Design the left leg of a motorcycle centre stand. The datum is the middle of the pivot axis; sizes are down, left and forward from it.

- **Top:** seats on a 22 mm pivot tube, the leg's centre line starting on its axis, 18 mm left.
- **Cross brace:** meets the leg at 79 down, 47 left, 23 forward.
- **Foot plate:** its upper face crosses the centre line at 246 down, 107.5 left, 23.5 forward, and falls 6 degrees toward the front. It has a 4 mm drain hole under the leg.
- **Stop plate:** lies flat against the front of the pivot tube, and of the leg for its first 45 mm.
- **Foot lever:** joins the rear at 210 down, bends the leg with 100 N·m and twists it with 33 N·m.

The ground pushes the foot up with 1,000 N and forward with 200 N. The leg gets wet and salty, and must end up bright. Quantity: 20,000 a year.

Bending in two directions plus twist calls for a closed round section. I take S355 tube, 22 × 2.3. At 22 mm it matches the pivot tube, so the flat stop plate touches both.

Near the top, the foot's load gives 85 N·m sideways and 90 N·m fore and aft. Together that is 124 N·m over 636 mm³, or about 195 MPa, with no help counted from the brace. At its joint, the lever gives about 160 MPa in bending and 26 MPa in shear.

The joint positions ask for a single bend 75 mm down, of 55 mm radius, 2.5 diameters. The foot end is one straight mitre. The top is hole-sawn to a 22 mm saddle and cut square 5 mm from the pivot axis, so its horns end blunt.

Welding closes the tube. A 4 mm vent on the rear face near the top, away from the stop plate, works with the foot's drain during welding and plating.

The model, in CadQuery:

```python
"""Left leg. Origin in the middle of the pivot axis: x to the right, y up, z to the rear."""

from math import atan2, cos, radians, sin, tan
import cadquery as cq

VENT_D = 4  # vents and drains, for welding gas and plating liquor
PIVOT_D = 22
PIVOT_L = 88
TUBE_D = 22
TUBE_WALL = 2.3
LEG_X, SPLAY = 18, 20
KNEE_Y, KNEE_DROP, KNEE_R = 75, 23.5, 55
SOLE_Y = 246
LEG_VENT_AT = 15
HORN = 5  # a tube is cut square this far from its saddle's axis, so the horns end blunt
SOLE_TILT = 6  # the soles lie flat with the stand 11.5 degrees past upright, on the motorcycle's stop


def leg_axis(side, y):
    """The point of a leg's centre line that lies y from the pivot."""
    return cq.Vector(side * (LEG_X + y * tan(radians(SPLAY))), -y, -KNEE_DROP * min(y / KNEE_Y, 1))


def thigh(side):
    """The direction of a leg above its knee."""
    return (leg_axis(side, KNEE_Y) - leg_axis(side, 0)).normalized()


SLOPE = atan2(KNEE_DROP, KNEE_Y)  # of the thighs, seen along the pivot


def sole_plane(side):
    """The inner face of a sole, at the leg's centre: z toward the leg."""
    tilt = radians(SOLE_TILT)
    return cq.Plane(leg_axis(side, SOLE_Y), (1, 0, 0), (0, cos(tilt), -sin(tilt)))


def leg_vent(side):
    """On the rear face of a thigh, with z pointing out."""
    out = cq.Vector(0, -sin(SLOPE), cos(SLOPE))
    return cq.Plane(leg_axis(side, 0) + thigh(side) * LEG_VENT_AT + out * (TUBE_D / 2), (1, 0, 0), out)


side = -1

top = leg_axis(side, 0) + thigh(side) * HORN
knee = leg_axis(side, KNEE_Y)
end = leg_axis(side, SOLE_Y + TUBE_D)
shin = (end - knee).normalized()
setback = KNEE_R * tan(thigh(side).getAngle(shin) / 2)  # from the knee's corner to the ends of its bend
bend_start = knee - thigh(side) * setback
bend_end = knee + shin * setback
path = cq.Wire.assembleEdges(
    [
        cq.Edge.makeLine(top, bend_start),
        cq.Edge.makeTangentArc(bend_start, thigh(side), bend_end),
        cq.Edge.makeLine(bend_end, end),
    ]
)

leg = (
    cq.Workplane(cq.Plane(top, normal=thigh(side)))
    .circle(TUBE_D / 2)
    .circle(TUBE_D / 2 - TUBE_WALL)
    .sweep(path)
)

# mitre for the sole
leg = leg.cut(cq.Workplane(sole_plane(side)).rect(5 * TUBE_D, 5 * TUBE_D).extrude(-3 * TUBE_D))

# saddle for the pivot tube
leg = leg.cut(cq.Workplane("YZ").circle(PIVOT_D / 2).extrude(PIVOT_L, both=True))

leg = leg.cut(cq.Workplane(leg_vent(side)).circle(VENT_D / 2).extrude(-2 * TUBE_WALL))

result = leg
```
